- The upright arm of a suction finger: gripped low down, it carries a tilting cup holder at its top.
- Datum: the arm's axis. The grip is a 14 H8 bore, 12 mm long. The arm must slide at least 60 mm through it and turn.
- The cup holder has a flat-faced lug, 9 mm thick, whose flat face lies in a plane through the datum. The lug is rounded to 7 mm radius about the pivot and tapped M5. The holder's body begins 7.5 mm from the pivot.
- The pivot screw is an M5 × 16 on a 0.6 mm washer, and pulls 3.5 kN. The tilt must hold 2 N m.
- Tilting should end just past the point where the holder lies square to the arm.
- Worst bending at the grip: 2.3 N m.
- At most 45 g. Build 1,500 a year.

The grip fixes the diameter: 13.96 mm, turned to h7 before anodising. Bending is slight, 2,300 / 267 mm³ = 9 MPa, so mass chooses the material. In 6061-T6 the piece weighs 38 g; in steel it would be 110 g. A length of 81.5 mm under the head leaves 69.5 mm of travel.

The head is a half lap. A 7 mm ear ends on the axis, so the lug lies flat against it and the holder stays in line with the arm. Friction holds the tilt: 3,500 N × 0.15 × 5.2 mm = 2.7 N m, to be tested. The screw passes a 5.2 mm hole and reaches 8.4 mm into the lug.

The pivot is 9.5 mm above the shoulder, over a 2 mm ledge. That leaves 0.5 mm under the lug, which meets the ledge about 4 degrees past square. The shank is turned on a tailstock centre, then the head is milled.

The part in build123d (millimetres):

```python
"""Elbow shank."""

import math
from build123d import *

BORE = 14  # H8, for the 14 mm shanks and bodies of end-of-arm tooling
BORE_PLAY = 0.04
FINE_EDGE = 0.2
LEAD_IN = 0.5
SHANK_D, SHANK_L = BORE - BORE_PLAY, 81.5
EAR_W, LEDGE_T, PIVOT_H = 14, 2, 9.5
PIVOT_Z = SHANK_L + PIVOT_H
PIVOT_HOLE, CENTRE_D = 5.2, 3
ON_Z = (Align.CENTER, Align.CENTER, Align.MIN)

with BuildPart() as shank:
    with BuildSketch(Plane.XZ):
        with Locations((0, SHANK_L)):
            Rectangle(EAR_W, PIVOT_H, align=(Align.CENTER, Align.MIN))
        with Locations((0, PIVOT_Z)):
            Circle(EAR_W / 2)
            Circle(PIVOT_HOLE / 2, mode=Mode.SUBTRACT)
    extrude(amount=EAR_W / 2, both=True)
    chamfer(shank.faces().sort_by(Axis.Y)[0].edges().sort_by(Axis.Z)[1:], FINE_EDGE)
    # Half lap: the ear stays, and a ledge under the cup holder's lug
    with Locations((0, 0, SHANK_L + LEDGE_T)):
        Box(2 * EAR_W, EAR_W, 2 * EAR_W, align=(Align.CENTER, Align.MIN, Align.MIN), mode=Mode.SUBTRACT)
    Cylinder(SHANK_D / 2, SHANK_L, align=ON_Z)
    chamfer(shank.edges().sort_by(Axis.Z)[0], LEAD_IN)
    # 60 degree centre for the tailstock
    Cone(CENTRE_D / 2, 0, CENTRE_D / 2 / math.tan(math.radians(30)), align=ON_Z, mode=Mode.SUBTRACT)

result = shank.part
```
